Air on one side of a fixed stopper must not leak to the other. The stopper stands between a turning hub and the bore of a vane actuator, and this part seals round all four of its edges.

- Groove round the stopper: 2.3 wide; floor 11.3 × 35.3 with R1 corners.
- Faces to seal: hub, bore and two end walls, a frame of 16.5 × 40.5, each 2.6 from the groove floor. Bore corners are R1.2.
- The bore is made in two halves. Where they meet, near the middle of its length, their lead-ins leave a groove round it, 1 wide and 0.13 deep.
- The hub ends 1 short of each end wall, and its last 0.5 tapers in by 0.3. A rubber ring that turns with the hub fills each gap; it lies 0.3 to 0.34 below the hub's face.
- The hub is polished steel and turns 271° back and forth; the other faces stand still.
- The stopper is one piece, about 16 × 40 over the groove's edges, and the seal must go on over it.
- Air: up to 1.0 MPa, from either side. Temperature: 5 to 60 °C. Greased for life.
- Needed: 20,000 a year.

Four separate strips would leak where they meet, so the seal is one closed frame pressed in nitrile. Its inside matches the groove floor. It stretches by about a fifth to pass over the stopper, which nitrile allows, and then settles into the groove.

The section is 2 mm wide at the foot, in a 2.3 mm groove, so the rubber has room to spread. Toward the sealed faces it narrows to a ridge 1 mm high and 0.5 mm wide at the crest. Only this ridge rubs on the hub, which keeps friction down.

Free height is 2.9 mm in a 2.6 mm gland: a squeeze of 0.3 mm, or 10%, on all four sides. The outer corners are rounded to follow the chamber's. Where the ridge crosses the joint of the bore, 0.17 mm of squeeze is left, and the rubber still fills the groove there.

The weak spots are the two corners at the ends of the hub. There the squeeze runs out: as drawn, up to 0.04 mm stays open between the ridge and the turning rubber ring, and only rubber pressed aside by the end wall can close it. Measure the leak there on the first seals. If it is too much, the ridge must reach 0.1 mm further in at these corners.

The mould parts at one edge of the crest, so the flash line stays off its middle. Squeezed by 0.3 mm, the ridge bears about 0.95 mm wide and takes that edge in, so the flash may stand no more than 0.1 mm high.

The part in CadQuery (millimetres):

```python
"""Stopper seal."""

import cadquery as cq

BORE_D, HUB_D, CHAMBER_LENGTH = 53, 20, 40.5  # each half's depth holds +-0.02
CHAMBER_CORNER_R = 1.2  # the seal's outer corners follow these, which leads it into the bore
STOPPER_GROOVE_R = 1
STOPPER_GLAND = 2.6
STOPPER_SEAL_W, STOPPER_SEAL_TIP, STOPPER_RIDGE_H, STOPPER_SQUEEZE = 2, 0.5, 1, 0.3
SEAL_MIDDLE, SEAL_SPAN = -(BORE_D + HUB_D) / 4, (BORE_D - HUB_D) / 2


def groove_floor():
    """Width and length of the core that the stopper's seal is stretched round."""
    return SEAL_SPAN - 2 * STOPPER_GLAND, CHAMBER_LENGTH - 2 * STOPPER_GLAND


def make_stopper_seal():
    """A closed frame, drawn as moulded: its ridge stands into the hub, the bore and both end walls, and runs on metal only."""
    foot = STOPPER_SQUEEZE - STOPPER_RIDGE_H
    frames = []
    for x, out in ((-STOPPER_SEAL_W, foot), (-STOPPER_SEAL_TIP, STOPPER_SQUEEZE), (STOPPER_SEAL_TIP, STOPPER_SQUEEZE), (STOPPER_SEAL_W, foot)):
        frame = (
            cq.Sketch()
            .rect(SEAL_SPAN + 2 * out, CHAMBER_LENGTH + 2 * out)
            .vertices("<X")
            .fillet(CHAMBER_CORNER_R + out)
        )
        frames.append(frame.moved(cq.Location(cq.Vector(0, 0, x / 2))))
    seal = cq.Workplane("YZ", origin=(0, SEAL_MIDDLE, 0)).placeSketch(*frames).loft(ruled=True)
    core = (
        cq.Workplane("YZ", origin=(0, SEAL_MIDDLE, 0))
        .rect(*groove_floor())
        .extrude(STOPPER_SEAL_W, both=True)
        .edges("|X")
        .fillet(STOPPER_GROOVE_R)
    )
    return seal.cut(core)


result = make_stopper_seal()
```
